Between a small robot's pelvis and its turning chest sits a ball bearing, 30 by 37 by 4 mm, and this piece supports its outer ring and hides it. Heights count from the pelvis plate, places from the bearing's axis, with x toward the servo's long end. The pelvis's flat top, on which this piece lies, ends at x = −16 mm and 33.5 mm to each side. The bearing's underside is at 1.5 mm. Under its inner ring a flange 32 mm across turns, and the chest's underside turns at 5.5 mm. A clamp ring 50 mm across presses the bearing down with four M2 screws, which pass through this piece at radius 21.75 mm, at 45, 115, 245 and 315°. Two more M2 screws, at (27.5, ±7.5), hold this piece to the servo; their heads are 4 mm across and 1.6 high. Chest, head and arms weigh 0.9 kg, doubled in a landing. Twenty a year.

The bearing needs a flat seat at 1.5 mm, so the piece is a tray whose floor is just that thick. A 35 mm hole leaves a land 1 mm wide under the outer ring and 1.5 mm of room round the turning flange.

The clamp screws load the land far more than the weight's 18 N: tightened to 0.1 N m, each M2 pulls some 250 N. The pelvis backs 96 of the land's 113 mm², so 1018 N make 11 MPa at most. Ahead of x = −16 the bearing's steel ring bridges the missing 17 mm. Printed PETG yields near 45 MPa and is ample, and lying flat it prints without support.

The wall is 1.5 mm thick and reaches 5 mm, which leaves 0.5 mm under the chest. I make the tray 72 mm across outside: the two servo screws' heads reach 30.5 mm from the axis, and the wall's inside at 34.5 leaves 4 mm round them. All six screw holes are 2.5 mm, since the bearing is located by the clamp ring and its hub, not by this tray.

CAD program (OpenSCAD, mm):

```openscad
// Waist disc. A tray on the pelvis top: its floor is the seat of the bearing's outer ring, and its wall hides the bearing.

$fn = 192;

PLATE = 2;
RAIL_TOP = 7;  // here it only sets the length of the cutters for through holes
CLEAR = 2.5;
FAR_HOLES = [for (y = [-7.5, 7.5]) [27.5, y]];  // M2, in both faces
WAIST_DISC = 72;
SHOULDER_DISC = 50;
BEARING_D = 37;
BEARING_W = 4;
BEARING_LAND = 1;
// the seat under the outer ring, the waist disc's wall, and the room between what turns and what stands
SEAT_T = 1.5;
DISC_RIM = 1.5;
DISC_GAP = 0.5;
BEARING_Z = PLATE + SEAT_T;
BEARING_TOP = BEARING_Z + BEARING_W;
CLAMP_R = (BEARING_D + SHOULDER_DISC) / 4;
CLAMP_SCREWS = [for (a = [45, 115, 245, 315]) CLAMP_R * [cos(a), sin(a)]];  // from the servo's long end

high = BEARING_TOP - PLATE - DISC_GAP;


module holes(points, d) {
    for (p = points)
        translate(p)
            cylinder(d = d, h = 4 * RAIL_TOP, center = true);
}


difference() {
    cylinder(d = WAIST_DISC, h = high);
    translate([0, 0, SEAT_T])
        cylinder(d = WAIST_DISC - 2 * DISC_RIM, h = high);
    holes([[0, 0]], BEARING_D - 2 * BEARING_LAND);
    holes(concat(CLAMP_SCREWS, FAR_HOLES), CLEAR);
}
```
